Inside the hollow rotor of a vacuum pump stands a fixed post that holds the upper bearing. Your job is that post; z = 0 is its underside.

It stands in a recess of the base, 110 mm across and 5 mm deep, on four M5 threads on a 94 mm circle. The bearing sits in a steel support 40.8 mm across and 13.1 mm high, which needs 0.1 mm of float all round and 0.15 mm at each end. The support's underside is at z 59.9. A cover closes the top with four M3 screws on a 50 mm circle.

The rotor's bore, 61 mm across, surrounds the post from z 8 up; keep 1 mm clear. The spindle comes in from above with a magnet 24 mm across.

Loads: the overhung rotor's 31 N in any attitude, its unbalance, and a spring's 70 N downward. Vacuum, warm. 1,500 a year.

The bearing must stand true to the base, so bore and foot are turned on one axis, in 6061-T6, which is stiff enough for this load and quick to turn.

The post is 58 mm across, 1.5 mm a side inside the rotor. That is nearly as stout as the room allows, and it leaves 8.5 mm of wall round the bearing bore for the M3 threads.

The bore is 41 mm, for 0.1 mm of float. It runs from a ledge at z 59.75 to the top at 73.15. Those 13.4 mm hold the support with 0.15 mm at each end. Below the ledge the way narrows to 26 mm, which still passes the 24 mm magnet and leaves a wall of 16 mm.

The foot is a 5 mm plate of 109.96 mm, 0.02 mm a side in its recess and flush with the base. A 3 mm radius joins it to the post.

The model, in CadQuery:

```python
"""Bearing column."""

import math
import cadquery as cq

PITCH = {3: 0.5, 4: 0.7, 5: 0.8, 8: 1.25, 10: 0.75, 12: 1.5, 24: 1.5}
PLAY = 0.02
LEAD = 0.5  # lead-in chamfers
DECK_Z = 110
MOUNT_R, MOUNT_PCR = 20.5, 25  # radii of the bore that takes the bearing support and of the cover's screw circle
SHAFT_WAY_R = 13
UPPER_BEARING = (15, 32, 9)
UPPER_Z = 169
WAVE_H = 1.6
SUPPORT_LIP = 2.5
END_FLOAT = 0.15
COLUMN_R = 29
COLUMN_FOOT_R = 55
COLUMN_FOOT_T = 5
COLUMN_FILLET = 3
COLUMN_PCR = 47
COLUMN_Z = DECK_Z - COLUMN_FOOT_T
COLUMN_H = UPPER_Z + UPPER_BEARING[2] + END_FLOAT - COLUMN_Z
MOUNT_FLOOR = UPPER_Z - WAVE_H - SUPPORT_LIP - END_FLOAT


def polar(r, angle):
    return r * math.cos(math.radians(angle)), r * math.sin(math.radians(angle))


def circle_of(r, count):
    return [polar(r, 360 * (k + 0.5) / count) for k in range(count)]


COVER_HOLES = circle_of(MOUNT_PCR, 4)
COLUMN_HOLES = circle_of(COLUMN_PCR, 4)
TAP_DEPTH = {3: 8, 4: 6, 5: 13, 8: 19}

column = (
    cq.Workplane("XZ")
    # outside, from the foot up
    .moveTo(COLUMN_FOOT_R - PLAY - LEAD, 0)
    .lineTo(COLUMN_FOOT_R - PLAY, LEAD)
    .lineTo(COLUMN_FOOT_R - PLAY, COLUMN_FOOT_T)
    .lineTo(COLUMN_R + COLUMN_FILLET, COLUMN_FOOT_T)
    .tangentArcPoint((COLUMN_R, COLUMN_FOOT_T + COLUMN_FILLET), relative=False)
    .lineTo(COLUMN_R, COLUMN_H)
    # bore, from the top down
    .lineTo(MOUNT_R + LEAD, COLUMN_H)
    .lineTo(MOUNT_R, COLUMN_H - 1)
    .lineTo(MOUNT_R, MOUNT_FLOOR - COLUMN_Z)
    .lineTo(SHAFT_WAY_R, MOUNT_FLOOR - COLUMN_Z)
    .lineTo(SHAFT_WAY_R, 0)
    .close()
    .revolve(360, (0, 0, 0), (0, 1, 0))
)

# screw holes through the foot
column = (
    column.faces("<Z").workplane(origin=(0, 0, 0))
    .pushPoints(COLUMN_HOLES)
    .hole(5.5, COLUMN_FOOT_T)
)

# tapped holes for the cover: thread, then the deeper core hole
for d, depth in [(3, TAP_DEPTH[3]), (3 - PITCH[3], TAP_DEPTH[3] + 3 * PITCH[3])]:
    column = (
        column.faces(">Z").workplane(origin=(0, 0, 0))
        .pushPoints(COVER_HOLES)
        .hole(d, depth)
    )

result = column
```
